**Inner ring of a trailer wheel's tapered roller bearing**

Lengths run from the front face, along the axis.

- Job: sits still on the spindle, carries the rollers, stops them endwise and keeps them on when the outer ring is off.
- Spindle: bore 34.988 mm. Shoulder at 16.764 mm, 45 mm across, fillet up to 3.5 mm radius. A 39 mm washer bears on the front face.
- 21 rollers: axes at 13.35°, meeting 90 mm ahead of the front face. Flanks taper 1.65° a side. Ends at 94.3 and 104.8 mm from that apex; the large end is a 90 mm radius sphere centred on the roller's axis.
- With play and sag, rollers can move out 0.47 mm.
- Cage: 42 mm bore at the front, 50 mm inside near the large end.
- Load: 8.6 kN on the top roller, 0.5 kN of it endwise; 13 kN total thrust.
- Greased, -30 to +100 °C.
- 500,000 a year.

The raceway's angle follows from the rollers: 13.35 − 1.65 = 11.7°, through the same apex. The top roller presses it at about 3.7 GPa, so the ring is 100Cr6, hot forged, annealed, turned, hardened to 61 HRC and ground.

A 46 mm rib takes the endwise push. Its face leans 12.1°, so the spherical ends touch at 22.3 mm radius, in the middle of the band left between groove and edge. The groove there, of 0.5 mm radius, undercuts both raceway and rib so that the grinding wheel can run out.

At the front a 40 mm rib overlaps the roller ends by 0.8 mm. That is 0.33 mm more than they can move out, and the rib still passes the cage's 42 mm bore. Its rounded groove leaves a wall of about 1.5 mm, the thinnest under the rollers.

A 3.5 mm chamfer at the back clears the spindle's fillet and leaves a flat from 42 mm across outward for the shoulder.

CAD program (CadQuery, mm):

```python
"""Cone."""

from math import cos, radians, sin
import cadquery as cq

BORE = 34.988
APEX = 90  # ahead of the cone's small face
CONE_ANGLE = 11.7
ROLLER_START = 94.3  # from the apex to the small end
ROLLER_LENGTH = 10.5
CONE_WIDTH = 16.764
FRONT_CHAMFER = 0.45
BACK_CHAMFER = 3.5  # clears the spindle's fillet
SMALL_RIB_D = 40  # it stands twice as high as the rollers can lift when the cage sags
RIB_PLAY = 0.25  # from the rollers to the small rib
LARGE_RIB_D = 46
RIB_ANGLE = 12.1  # the lean of the large rib's face, so that the rollers' ends bear on its middle
RIB_EDGE = 0.2
RELIEF_R = 0.5  # a round groove at each rib lets the wheel run out and holds oil
RELIEF_WIDTH, RELIEF_DROP = 0.9, 0.7  # the small rib's groove
UNDER_RACE, UNDER_RIB = 0.15, 0.1  # the large rib's groove undercuts both faces


def ray(angle, along, out=0):
    """(r, z) of the point so far along a line from the apex, and so far outside it."""
    a = radians(angle)
    return along * sin(a) + out * cos(a), along * cos(a) - out * sin(a) - APEX


def rib(angle, along, d):
    """(r, z) at diameter d of the face that stands square to a line from the apex."""
    a = radians(angle)
    return d / 2, (along - d / 2 * sin(a)) / cos(a) - APEX


def corner(point):
    return cq.selectors.NearestToPointSelector((*point, 0))


RACE_START, RACE_END = ROLLER_START - RIB_PLAY, ROLLER_START + ROLLER_LENGTH
UNDERCUT_AT = RACE_END + UNDER_RIB - RELIEF_R
UNDERCUT = ray(CONE_ANGLE, UNDERCUT_AT, RELIEF_R - UNDER_RACE)
RACEWAY = ray(CONE_ANGLE, RACE_START + RELIEF_WIDTH), ray(CONE_ANGLE, UNDERCUT_AT)
SMALL_RIB, SMALL_ROOT = rib(CONE_ANGLE, RACE_START, SMALL_RIB_D), ray(CONE_ANGLE, RACE_START, -RELIEF_DROP)
LARGE_RIB, LARGE_ROOT = rib(RIB_ANGLE, RACE_END, LARGE_RIB_D), rib(RIB_ANGLE, RACE_END, 2 * UNDERCUT[0])

front, back = [(BORE / 2, 0), (SMALL_RIB_D / 2, 0)], [(LARGE_RIB_D / 2, CONE_WIDTH), (BORE / 2, CONE_WIDTH)]
section = (
    cq.Sketch()
    .polygon([*front, SMALL_RIB, SMALL_ROOT, *RACEWAY, LARGE_ROOT, LARGE_RIB, *back, front[0]])
    .vertices(corner(front[0]) + corner(front[1]))
    .chamfer(FRONT_CHAMFER)
    .reset()
    .vertices(corner(LARGE_RIB) + corner(back[0]))
    .chamfer(RIB_EDGE)
    .reset()
    .vertices(corner(back[1]))
    .chamfer(BACK_CHAMFER)
    .reset()
    .vertices(corner(SMALL_ROOT))
    .fillet(RELIEF_R)
    .reset()
    .push([UNDERCUT])
    .circle(RELIEF_R, mode="s")
    .reset()
)

result = cq.Workplane("XZ").placeSketch(section).revolve(360, (0, 0, 0), (0, 1, 0))
```
